- Front half of a generator's housing: carries the front bearing, is centred by the stator and sheds about half of 65 W to still air. Outdoors, -30 to 40 °C, IP55.
- Positions run forward from the stator's front face.
- Stator: 136.97 mm across, its edge notched 5.5 mm across round each screw. Rotor's air gap: 0.7 mm.
- Rear half's rim: -15.7, with 2.4 mm kept open for silicone.
- Coil ends: radius 46.5 to 63.1, up to +17.8.
- Bearing: 40 x 12, +23.2 to +35.2, fitted from the front; outer ring's bore 34.5.
- Wheel hub: wider than 28 from +40.2.
- Four M5 screws on a 138 circle, 45° above and below horizontal, 3.5 kN each. Upper heads: 9 mm bonded seals. The lower screws also clamp the foot's upright at +27.1, with O-rings 5.5 x 1.5.
- Bearing loads: 250 N rearward, 70 N forward preload, 60 N radial. Torque to the foot: 45 N m.
- At most 0.5 kg; 4,000 a year.

The mass limit and 4,000 a year lead to a die casting in A380. It weighs about 0.4 kg; cast iron, 0.4 x 7.2 / 2.7 = 1.1 kg. The 68 fins, 4.3 mm high, add 68 x 2 x 4.3 x 40 = 23,000 mm² to a drum of 18,000, and run along the axis so that the die can draw.

The stator and bearing seats are turned, since they centre the rotor's front end. The stator seat is 13.3 mm deep, which keeps the rims apart, so the screws press on the stator.

The bearing's shoulder takes the thrust. Its 35 mm opening lets it touch only the outer ring. A circlip holds the 70 N preload, and the boss ends 1.5 mm short of the wheel hub.

Screw holes of 5.3 mm keep the screws central in their seals. The lower ones open into 90° cones for the O-rings, on pads milled 0.4 mm proud, so the upright clamps no powder coat.

The model, in CadQuery:

```python
"""Front cup. The bearing goes in from outside, against a shoulder, and a circlip holds it.

z runs forward from the cup's rim, which lies 13.3 mm behind the stator's front face; y points up.
"""

import math
import cadquery as cq

BODY_D = 153  # over the fins, at the rim
CUP_D = 144.4  # between the fins, at the rim
CUP_LONG = 40
JOINT_GAP = 2.4  # the rims stay apart, so that the screws press on the stator; 1.9 to 2.9 with a lamination less or more
DRAFT_OUT = 0.8
DRAFT_IN = 1.6
DRAFT_SHORT = 5  # hubs, ribs and pads
END_WALL = 3
FIN_PLACES = 72  # a screw lug takes the place of every eighteenth fin
FIN_ROOT, FIN_TIP, FIN_FILLET = 3.1, 2.3, 0.6  # at the rim
FIN_SUNK = 0.5  # its root lies so deep in the drum
FIN_NOSE = 1.5  # radius over which a fin's crest runs into the face
SCREW_CIRCLE = 138
UPPER, LOWER = (45, 135), (225, 315)  # the lower screws also carry the foot
SCREW_ANGLES = UPPER + LOWER
LUG_D = 12.2
POST_D, POST_BLEND = 9.4, 2.8  # the lugs' inner side, on which the stator rests
LUG_HOLE = 5.3  # ISO 273 fine, in the front cup, where it keeps each screw in the middle of its seal
COUNTERBORE_D, COUNTERBORE_DEEP = 9.2, 10  # in the upper lugs
SEAL_CONE_D, SEAL_CONE_ANGLE = 9.3, 90  # filled to 83%; it squeezes by 20%, and by 15 to 26% with the screw against the side of its hole
FOOT_PAD_D, FOOT_PAD_WIDE, FOOT_PAD_HIGH = 11, 17, 0.4  # milled, on the front cup's lower lugs: the upright bears on these, and no paint is clamped
FOOT_PAD_EDGE = 142.6  # its wide part ends within the fins' roots
FLUTE_D, FLUTE_DRAFT = 7, 3  # cast along the stator seat, where the screws pass
SEAT_D = 137  # JS7
ROOM_D, ROOM_FILLET = 136.3, 1.5  # as cast, at the rim
BOSS_D, BOSS_HIGH, BOSS_DRAFT = 46.5, 12, 4
BOSS_EDGE, BOSS_BLEND = 2, 5
HUB_D, HUB_END = 47, 32  # the boss inside the cup
SHOULDER_D = 35  # behind the front bearing, on its outer ring only
RIBS, RIB_THICK, RIB_HIGH, RIB_REACH, RIB_FILLET = 6, 3, 4.5, 47, 1
LEAD_IN, LEAD_ANGLE = 0.5, 30
STACK = 29
BEARING_D = 40
BEARING_WIDE = 12
BEARING_SUNK = 3.5
BORE_GROOVE_D = 42.5
BORE_GROOVE_WIDE = 1.85
RIM_X = JOINT_GAP / 2
FLOOR = CUP_LONG - END_WALL
BOSS_TOP = CUP_LONG + BOSS_HIGH
SEAT_DEEP = STACK / 2 - RIM_X
FLUTE_DEEP = SEAT_DEEP + LEAD_IN
FOOT_PAD_TOP = CUP_LONG + FOOT_PAD_HIGH
BEARING_TOP = BOSS_TOP - BEARING_SUNK  # the front bearing's outer face


def tan(degrees):
    return math.tan(math.radians(degrees))


def polar(radius, angle, z=0):
    return cq.Vector(radius * math.cos(math.radians(angle)), radius * math.sin(math.radians(angle)), z)


def direction(vector):
    return math.degrees(math.atan2(vector.y, vector.x))


def screw_places(angles=SCREW_ANGLES):
    return [cq.Location((0, 0, 0), (0, 0, 1), angle) * cq.Location((SCREW_CIRCLE / 2, 0, 0)) for angle in angles]


def drafted(arcs, height, draft):
    """A prism on the XY plane that narrows upward.

    Each arc of its outline is (centre, radius, start, end), the last two being the directions
    of the outward normal; a hollow arc has a negative radius. Straight sides join the arcs.
    """
    outlines = []
    for z in (0, height):
        inset = z * tan(draft)
        spans = [
            [centre + polar(radius - inset, angle, z) for angle in (start, (start + end) / 2, end)]
            for centre, radius, start, end in arcs
        ]
        edges = []
        for span, following in zip(spans, spans[1:] + spans[:1]):
            edges.append(cq.Edge.makeThreePointArc(*span))
            if (following[0] - span[2]).Length > 1e-5:
                edges.append(cq.Edge.makeLine(span[2], following[0]))
        outlines.append(cq.Wire.assembleEdges(edges))
    return cq.Workplane(obj=cq.Solid.makeLoft(outlines, True))


def turned(points):
    """A half section, turned about the shaft."""
    return cq.Workplane("XZ").polyline(points).close().revolve(360, (0, 0, 0), (0, 1, 0))


def drum_outline():
    """Drum, fins and screw lugs at the rim, with the fillets between them."""
    pitch = 360 // FIN_PLACES
    tip = BODY_D / 2 - FIN_TIP / 2
    root = CUP_D / 2 - FIN_SUNK
    lean = math.degrees(math.atan((FIN_ROOT - FIN_TIP) / 2 / (tip - root)))
    side = 90 - lean  # direction in which a flank faces
    tip_radius = FIN_TIP / 2 / math.cos(math.radians(lean))
    tip_centre = tip - FIN_TIP / 2 * tan(lean)
    flank = tip_radius + tip_centre * math.sin(math.radians(lean)) + FIN_FILLET  # from the shaft to the line of fillet centres

    # fillets beside a fin: distance and angle of the centre, and direction of the normal at the far end
    reach = CUP_D / 2 + FIN_FILLET
    angle = math.degrees(math.asin(flank / reach)) - lean
    to_drum = (reach, angle, angle)
    lug = polar(SCREW_CIRCLE / 2, pitch)  # a lug stands so close that its fillet runs straight to the next fin
    across = flank - lug.dot(polar(1, side))
    along = math.sqrt((LUG_D / 2 + FIN_FILLET) ** 2 - across**2)
    centre = lug + polar(across, side) + polar(along, -lean)
    to_lug = (centre.Length, direction(centre), direction(centre - lug))

    arcs = []
    for a in range(0, 360, pitch):
        if a in SCREW_ANGLES:
            half = pitch - to_lug[2]
            arcs.append((polar(SCREW_CIRCLE / 2, a), LUG_D / 2, a - half, a + half))
            continue
        reach, angle, end = to_lug if a - pitch in SCREW_ANGLES else to_drum
        arcs.append((polar(reach, a - angle), -FIN_FILLET, a - end, a - side))
        arcs.append((polar(tip_centre, a), tip_radius, a - side, a + side))
        reach, angle, end = to_lug if a + pitch in SCREW_ANGLES else to_drum
        arcs.append((polar(reach, a + angle), -FIN_FILLET, a + side, a + end))
        if a + pitch not in SCREW_ANGLES:
            arcs.append((cq.Vector(0, 0, 0), CUP_D / 2, a + angle, a + pitch - angle))
    return arcs


def room_outline():
    """The room's mouth, with the screw posts standing in it."""
    reach, gap, screw = ROOM_D / 2 - POST_BLEND, POST_D / 2 + POST_BLEND, SCREW_CIRCLE / 2
    angle = math.degrees(math.acos((reach**2 + screw**2 - gap**2) / (2 * reach * screw)))
    turn = direction(polar(screw, 0) - polar(reach, -angle))
    arcs = []
    for a in SCREW_ANGLES:
        arcs.append((polar(reach, a - angle), POST_BLEND, a - angle, a + turn))
        arcs.append((polar(screw, a), -POST_D / 2, a + turn, a - turn))
        arcs.append((polar(reach, a + angle), POST_BLEND, a - turn, a + angle))
        arcs.append((cq.Vector(0, 0, 0), ROOM_D / 2, a + angle, a + 90 - angle))
    return arcs


def finned_drum():
    """The outside of a cup: drum, fins, screw lugs and bearing boss."""
    drum = drafted(drum_outline(), CUP_LONG, DRAFT_OUT)
    crest = BODY_D / 2 - (CUP_LONG - 2 * FIN_NOSE) * tan(DRAFT_OUT)
    middle = FIN_NOSE * math.sqrt(0.5)
    nose = (
        cq.Workplane("XZ")
        .moveTo(crest, CUP_LONG - FIN_NOSE)
        .threePointArc((crest - FIN_NOSE + middle, CUP_LONG - FIN_NOSE + middle), (crest - FIN_NOSE, CUP_LONG))
        .lineTo(crest - FIN_NOSE, CUP_LONG + FIN_NOSE)
        .lineTo(crest + FIN_NOSE, CUP_LONG + FIN_NOSE)
        .lineTo(crest + FIN_NOSE, CUP_LONG - FIN_NOSE)
        .close()
        .revolve(360, (0, 0, 0), (0, 1, 0))
    )
    foot, edge = (BOSS_D / 2 + BOSS_HIGH * tan(BOSS_DRAFT), CUP_LONG), (BOSS_D / 2, BOSS_TOP)
    boss = (
        turned([(0, FLOOR), (BOSS_D, FLOOR), (BOSS_D, CUP_LONG), foot, edge, (0, BOSS_TOP)])
        .edges(cq.selectors.RadiusNthSelector(1))
        .fillet(BOSS_BLEND)
        .faces(">Z")
        .edges()
        .fillet(BOSS_EDGE)
    )
    return drum.cut(nose).union(boss)


def cup_body():
    """The hollow drum with its hub, ribs, screw posts and flutes, before any bore is cut."""
    hub_high = FLOOR - HUB_END
    hub = cq.Solid.makeCone(HUB_D / 2, HUB_D / 2 + hub_high * tan(DRAFT_SHORT), hub_high, cq.Vector(0, 0, HUB_END))
    room = drafted(room_outline(), FLOOR, DRAFT_IN).cut(hub).faces(">Z").edges().fillet(ROOM_FILLET)

    half, narrow = RIB_THICK / 2, RIB_THICK / 2 - hub_high * tan(DRAFT_SHORT)
    rib = (
        cq.Workplane("YZ", origin=(HUB_D / 2 - 1, 0, 0))
        .polyline([
            (-RIB_THICK, FLOOR), (-half, FLOOR), (-narrow, HUB_END), (narrow, HUB_END),
            (half, FLOOR), (RIB_THICK, FLOOR), (RIB_THICK, FLOOR + END_WALL / 2), (-RIB_THICK, FLOOR + END_WALL / 2),
        ])
        .close()
        .extrude(RIB_REACH - HUB_D / 2 + 2)
        .edges("|X")
        .edges(cq.selectors.BoxSelector((0, -half - 0.1, FLOOR - 0.1), (2 * RIB_REACH, half + 0.1, FLOOR + 0.1)))
        .fillet(RIB_FILLET)
    )
    fall = RIB_REACH * RIB_HIGH / (RIB_REACH - HUB_D / 2)
    below = (
        cq.Workplane("XZ")
        .polyline([(0, 0), (2 * RIB_REACH, 0), (2 * RIB_REACH, FLOOR + fall), (0, FLOOR - fall)])
        .close()
        .extrude(2 * RIB_THICK, both=True)
    )
    rib = rib.cut(below)  # it runs out short of the coil ends

    cup = finned_drum().cut(room)
    for i in range(RIBS):
        cup = cup.union(rib.rotate((0, 0, 0), (0, 0, 1), 180 / RIBS + i * 360 / RIBS))
    flute = cq.Solid.makeCone(FLUTE_D / 2, FLUTE_D / 2 - FLUTE_DEEP * tan(FLUTE_DRAFT), FLUTE_DEEP)
    for place in screw_places():
        cup = cup.cut(cq.Workplane(obj=flute.moved(place)))
    return cup


def stator_seat():
    """Half section of the bore that takes the stator, with its lead-in."""
    r = SEAT_D / 2
    return [(0, 0), (r + LEAD_IN * tan(LEAD_ANGLE), 0), (r, LEAD_IN), (r, SEAT_DEEP), (0, SEAT_DEEP)]


def bearing_seat():
    """Half section of the front cup's bore, from the outside: lead-in, seat and shoulder."""
    r, shoulder = BEARING_D / 2, BEARING_TOP - BEARING_WIDE
    return [(0, BOSS_TOP), (r + LEAD_IN * tan(LEAD_ANGLE), BOSS_TOP), (r, BOSS_TOP - LEAD_IN), (r, shoulder),
            (SHOULDER_D / 2, shoulder), (SHOULDER_D / 2, HUB_END), (0, HUB_END)]


def foot_pad():
    """About a screw, with the shaft toward -x."""
    def disc(diameter, x=0):
        r = diameter / 2
        return cq.Workplane(obj=cq.Solid.makeCone(r, r - FOOT_PAD_HIGH * tan(DRAFT_SHORT), FOOT_PAD_HIGH, cq.Vector(x, 0, 0)))

    return disc(FOOT_PAD_WIDE).intersect(disc(FOOT_PAD_EDGE, -SCREW_CIRCLE / 2)).union(disc(FOOT_PAD_D))


cup, pad = cup_body(), foot_pad()
for place in screw_places(LOWER):
    cup = cup.union(cq.Workplane(obj=pad.val().moved(cq.Location((0, 0, CUP_LONG)) * place)))

groove = cq.Workplane("XY", origin=(0, 0, BEARING_TOP)).circle(BORE_GROOVE_D / 2).extrude(BORE_GROOVE_WIDE)
cup = cup.cut(turned(stator_seat())).cut(turned(bearing_seat())).cut(groove)

cup = (
    cup.copyWorkplane(cq.Workplane("XY", origin=(0, 0, CUP_LONG)))
    .pushPoints([polar(SCREW_CIRCLE / 2, angle) for angle in UPPER])
    .cboreHole(LUG_HOLE, COUNTERBORE_D, COUNTERBORE_DEEP, CUP_LONG)
)
cup = (
    cup.copyWorkplane(cq.Workplane("XY", origin=(0, 0, FOOT_PAD_TOP)))
    .pushPoints([polar(SCREW_CIRCLE / 2, angle) for angle in LOWER])
    .cskHole(LUG_HOLE, SEAL_CONE_D, SEAL_CONE_ANGLE, CUP_LONG)
)

result = cup
```
